The upper arm of a greenhouse picking robot is an open metal trough. Close it against mist and drips, and let it be opened for service.

Datum: the trough's rim, on the shoulder axis; x runs to the elbow axis at 365 mm. The rim's outline is round at both ends, 46 mm radius at the shoulder and 42 at the elbow, with straight sides between. The rim is 3 mm wide, and a lug 8 mm wide reaches inward from it to each thread. M2.5 threads, 6 mm deep, lie at x = -10, 102, 215, 305 and 397, at y = ±36, ±36, ±35, ±34 and ±20.

A foam strip 2 mm thick lies on the rim and should be squeezed to 1.3 mm. Leads inside stand up to 12 mm above the rim. Two 4 mm leads enter on the elbow axis and leave at x = 60, each time through a sealing grommet for a 16 mm hole.

Stay within 25 mm of the rim, since the arm swings close to a crate. It bears only knocks. 10 a year.

A domed shell 453 mm long would need a large mould, which 10 a year can't pay for. It is printed in PA12 and painted.

The shell follows the rim and is 18 mm high, with a 14 mm radius round its top edge. Walls of 2.5 mm leave 15.5 mm inside, over leads that need 12.

The foam needs an even squeeze. The shell's edge therefore stands 1.3 mm off the rim, and a collar round each of the ten screws touches metal and sets that gap. The collars are PA12 too, and a screw driven as hard as in metal would crush them: tighten to 0.08 N m. That pulls about 160 N, or 31 MPa on the 5.1 mm² under each head, where PA12 yields near 45.

The screws stand in solid columns tied to the wall, with 6 mm under their heads. Holes and recesses get 0.5 mm more than usual, because a print of this length scatters. In round holes that would give the screws 0.45 mm of play each way. Prints are commonly held only to 0.3%, which is 0.6 mm at the end screws, counted from the middle of the 407 mm between them. Holes and recesses are therefore slots, 0.5 mm longer than wide, which give 0.7 mm of play along the cover.

Both grommet holes are 16 mm. The one on the elbow axis lets the leads twist there when the elbow moves, without pulling. Two shallow creases run along the crown.

The model, in CadQuery:

```python
"""Upper arm cover.

Drawn with the trough's rim at z = LINK_TOP, 30 mm above the origin, which lies on the shoulder axis. The finished part is then turned 45 degrees about y, as it lies in the printer.
"""

import math
import cadquery as cq

CLEAR = {2: 2.4, 2.5: 2.9, 3: 3.4, 4: 4.5, 5: 5.5, 6: 6.6}
COUNTERBORE = {2.5: 4.9, 3: 5.9, 4: 7.5, 5: 9, 6: 11}  # each leaves the head at least the play that the hole leaves the shank
UPPER_ARM = 365
BOSS_H = 6
LINK_DEPTH = 24
SHELL = 2.5
LINK_TOP = BOSS_H + LINK_DEPTH
GASKET_SQUEEZED = 1.3
COVER_COLLAR = 5.4
LEAD_EXIT = 60


class Link:
    """A hollow link along x, in the frame of the joint that drives it; the next joint stands in a barrel on its back."""

    def __init__(self, length, root_r, tip_r, cover_h, cover_r, screws):
        self.length = length
        self.root_r = root_r
        self.tip_r = tip_r
        self.cover_h = cover_h
        self.cover_r = cover_r
        self.screws = screws  # of the cover, on each side of the centre line


UPPER = Link(UPPER_ARM, 46, 42, 18, 14, ((-10, 36), (102, 36), (215, 35), (305, 34), (UPPER_ARM + 32, 20)))
SIDES = (-1, 1)

LEAD_HOLE = 20
SMALL_LEAD_HOLE = 16


def taper(link):
    return math.asin((link.root_r - link.tip_r) / link.length)


def link_outline(link, z, inset=0):
    a, r0, r1 = taper(link), link.root_r - inset, link.tip_r - inset
    root, tip = (r0 * math.sin(a), r0 * math.cos(a)), (link.length + r1 * math.sin(a), r1 * math.cos(a))
    return (
        cq.Workplane("XY", origin=(0, 0, z))
        .moveTo(*root)
        .threePointArc((-r0, 0), (root[0], -root[1]))
        .lineTo(tip[0], -tip[1])
        .threePointArc((link.length + r1, 0), tip)
        .close()
    )


def cover_screws(link):
    return [(x, s * y) for x, y in link.screws for s in SIDES]


def screw_lugs(link, z, height, width=8):
    """Lugs that reach from the wall to the cover's screws."""
    lugs = cq.Workplane("XY")
    for x, y in cover_screws(link):
        angle = math.atan2(y, x - min(max(x, 0), link.length))
        middle = (x + 8 * math.cos(angle), y + 8 * math.sin(angle), z)
        lugs = lugs.union(
            cq.Workplane("XY", origin=middle).slot2D(16 + width, width, math.degrees(angle)).extrude(height)
        )
    return lugs


COVER_GRIP, CREASE_Y = 6, 6
COVER_PLAY = 0.5  # added to the screws' holes and recesses, for the long print's scatter
COVER_SLOT = 0.5  # they are longer than wide by this, since the scatter grows along the cover
ARM_GROMMETS = [(x, 0) for x in (LEAD_EXIT, UPPER_ARM)]


def cover_body(link, inset):
    return (
        link_outline(link, LINK_TOP, inset)
        .extrude(link.cover_h - inset)
        .faces(">Z").edges()
        .fillet(link.cover_r - inset)
    )


def make_link_cover(link):
    room = cover_body(link, SHELL).cut(screw_lugs(link, LINK_TOP, link.cover_h))
    rim = cq.Workplane("XY", origin=(0, 0, LINK_TOP))
    crown = LINK_TOP + link.cover_h

    cover = (
        cover_body(link, 0)
        .cut(room)
        .cut(link_outline(link, LINK_TOP, -1).extrude(GASKET_SQUEEZED))
        .union(rim.pushPoints(cover_screws(link)).circle(COVER_COLLAR / 2).extrude(GASKET_SQUEEZED))
    )

    # two creases along the crown
    start, end = LEAD_EXIT + LEAD_HOLE, UPPER_ARM - LEAD_HOLE
    cover = cover.cut(
        cq.Workplane("YZ", origin=(start, 0, 0))
        .pushPoints([(s * CREASE_Y, crown + 3) for s in SIDES])
        .circle(4)
        .extrude(end - start)
    )

    cover = cover.cut(
        cq.Workplane("XY", origin=(0, 0, crown))
        .pushPoints(ARM_GROMMETS)
        .circle(SMALL_LEAD_HOLE / 2)
        .extrude(-SHELL)
    )

    # the screws' holes, and the recesses for their heads
    for z, d in ((LINK_TOP, CLEAR[2.5]), (LINK_TOP + COVER_GRIP, COUNTERBORE[2.5])):
        cover = cover.cut(
            cq.Workplane("XY", origin=(0, 0, z))
            .pushPoints(cover_screws(link))
            .slot2D(COVER_SLOT + d + COVER_PLAY, d + COVER_PLAY)
            .extrude(link.cover_h)
        )

    # laid across the diagonal of the powder bed
    return cover.rotate((0, 0, 0), (0, 1, 0), 45)


result = make_link_cover(UPPER)
```
